Please design the piece between the arm's tool face and the gripper's body. Zero is the tool face, z toward the fingers, x the way they open.

The tool face is 63 mm across, with a 31.5 mm recess 6 mm deep, four M6 threads 12 mm deep on a 50 mm circle at 45° to x, and a 6 mm dowel at x = 25 that stands out 6 mm. The body has two flat walls, 4 mm thick and 29 mm deep in y, 48 mm over their outsides. They start at z = 18 and have holes for M2.5 screws at z = 26.5, y = ±9. Lids lie on y = ±14.5, also from z = 18, each with two M2.5 screws at x = ±16, z = 23.

If a finger is driven into something, the joint with the body sees about 35 N m in any direction. The gripper must come off without disturbing this piece. One per arm, 200 a year.

The gripper comes off separately, so the M6 screws sit inside the head and the body is screwed on from outside. Each head rests on 7 mm of metal, and an M6 x 16 has 9 mm in the tool face. Its top, at z = 13, stays below the body.

It is milled from 6061-T6. Above z = 18 a tongue 40 mm wide and 29 mm deep fills the space between the body's walls, and a cheek laps over each wall. The slots are 4.1 mm wide for 4 mm walls. The walls seat on the tongue, and most of the play lies at the cheek.

The side screws pass cheek and wall into the tongue. At 35 N m the most loaded of the eight M2.5 screws carries under 0.5 kN across its shank. The cheeks taper from 3.4 to 1.1 mm with the sloping flats, and small spot faces give the screw heads a square seat.

A 3 mm pilot centres the head in the tool face's recess. There is an 18 mm bore, and a 2.5 mm vent in one flat.

The part in OpenSCAD (millimetres):

```openscad
// Gripper head.

$fn = 96;
eps = 0.01;

FIT = 0.04;  // clearance on the diameter of a pilot, taken off the shaft
TOOL_D = 63;
ISO_R = 25;
ISO_RECESS = 31.5;
ISO_DOWEL = 6;
ISO_TURN = 45;
HEAD_H = 18;
HEAD_FLATS_X = [31, 25.2];  // the flats in x run on down two cheeks that lap over the body
HEAD_FLATS_Y = [30, 23.5];
TONGUE_Z = 30;
CHEEK_SEAT = 25.3;  // spot faces for the cheeks' screws
VENT = [2.5, 13];  // diameter and height of the vent in one flat
BODY_W = 48;
BODY_T = 29;
BODY_WALL = 4;
WALL_SLOT = BODY_WALL + 0.1;  // each wall seats on the head's tongue; the room lies at the cheek
WALL_SLOT_X = BODY_W / 2 - BODY_WALL + (WALL_SLOT - FIT) / 2;
LID_SCREW = [16, 23];
SIDE_SCREWS = [9, 26.5];
M2_5 = 2.5;
M2_5_PITCH = 0.45;
M2_5_CLOSE = 2.7;  // ISO 273, fine: under a counterbore that a wall keeps narrow
M6_CLOSE = 6.4;
M2_5_HEAD = 4.5;  // ISO 4762
M6_HEAD = 10;
BORE_R = 9;
EDGE = 0.5;

// Hole cutters run down from z = 0, which is the face that they open.
module flat_hole(d, depth) {
    translate([0, 0, -depth]) cylinder(d = d, h = depth + eps);
}

module tapped_hole(d, pitch, depth) {
    r = (d - pitch) / 2;
    core_depth = depth + 2 * pitch;  // how deep the drill goes ahead of the tap
    rotate_extrude()
        polygon([
            [0, eps], [d / 2, eps], [d / 2, -depth], [r, -depth],
            [r, -core_depth], [0, -core_depth - 0.6 * r]
        ]);
}

// Counterbore and clearance hole for a cap screw.
module screw_hole(head_d, sunk, shank_d, grip) {
    flat_hole(head_d, sunk);
    translate([0, 0, -sunk]) flat_hole(shank_d, grip + eps);
}

// Places on the faces y = -half and y = half.
module across(x, z, half, sides = [1, -1]) {
    for (side = sides)
        translate([x, -side * half, z]) rotate([90 * side, 0, 0]) children();
}

module side_screws(x) {
    for (side = [1, -1], y = [SIDE_SCREWS[0], -SIDE_SCREWS[0]])
        translate([side * x, y, SIDE_SCREWS[1]]) rotate([0, 90 * side, 0]) children();
}

module head_bolts(z) {
    for (k = [0:3])
        rotate(ISO_TURN + 90 * k) translate([ISO_R, 0, z]) children();
}

module gripper_head_section() {
    pilot = ISO_RECESS / 2 - FIT / 2;
    polygon([
        [BORE_R + EDGE, -3], [pilot - EDGE, -3], [pilot, -3 + EDGE], [pilot, 0],
        [TOOL_D / 2, 0], [TOOL_D / 2, TONGUE_Z],
        [BORE_R + EDGE, TONGUE_Z], [BORE_R, TONGUE_Z - EDGE], [BORE_R, -3 + EDGE]
    ]);
}

// A pair of flats, upright below z = 0 and leaning in up to the height z.
module flats(widths, z) {
    half = [[widths[0], -5], [widths[0], 0], [widths[1], z], [widths[1], TONGUE_Z + 1]];
    rotate([90, 0, 0])
        linear_extrude(2 * TOOL_D, center = true)
            polygon(concat(half, [for (k = [3:-1:0]) [-half[k][0], half[k][1]]]));
}

module body_room() {
    translate([0, 0, HEAD_H])
        linear_extrude(TONGUE_Z) {
            difference() {
                circle(r = TOOL_D);
                square([TOOL_D, BODY_T], center = true);
            }
            // the body's walls enter between the tongue and the cheeks
            for (side = [1, -1])
                translate([side * WALL_SLOT_X, 0])
                    square([WALL_SLOT, BODY_T + 1], center = true);
        }
}

module gripper_head_holes() {
    head_bolts(TONGUE_Z)
        screw_hole(M6_HEAD + 0.5, TONGUE_Z - 7, M6_CLOSE, 7);

    translate([ISO_R, 0, 0]) rotate([180, 0, 0])
        flat_hole(ISO_DOWEL + 0.1, 6.5);

    for (x = [LID_SCREW[0], -LID_SCREW[0]])
        across(x, LID_SCREW[1], BODY_T / 2)
            tapped_hole(M2_5, M2_5_PITCH, 8.5);

    side_screws(HEAD_FLATS_X[0])
        screw_hole(M2_5_HEAD + 0.6, HEAD_FLATS_X[0] - CHEEK_SEAT, M2_5_CLOSE, CHEEK_SEAT - BODY_W / 2);
    side_screws(BODY_W / 2 - BODY_WALL)
        tapped_hole(M2_5, M2_5_PITCH, 6);

    vent_y = (HEAD_FLATS_Y[0] + HEAD_FLATS_Y[1]) / 2;
    across(0, VENT[1], vent_y, [-1])
        flat_hole(VENT[0], vent_y - 8.5);
}

difference() {
    intersection() {
        rotate_extrude($fn = 192) gripper_head_section();
        flats(HEAD_FLATS_X, TONGUE_Z);
        rotate(90) flats(HEAD_FLATS_Y, HEAD_H);
    }
    body_room();
    gripper_head_holes();
}
```
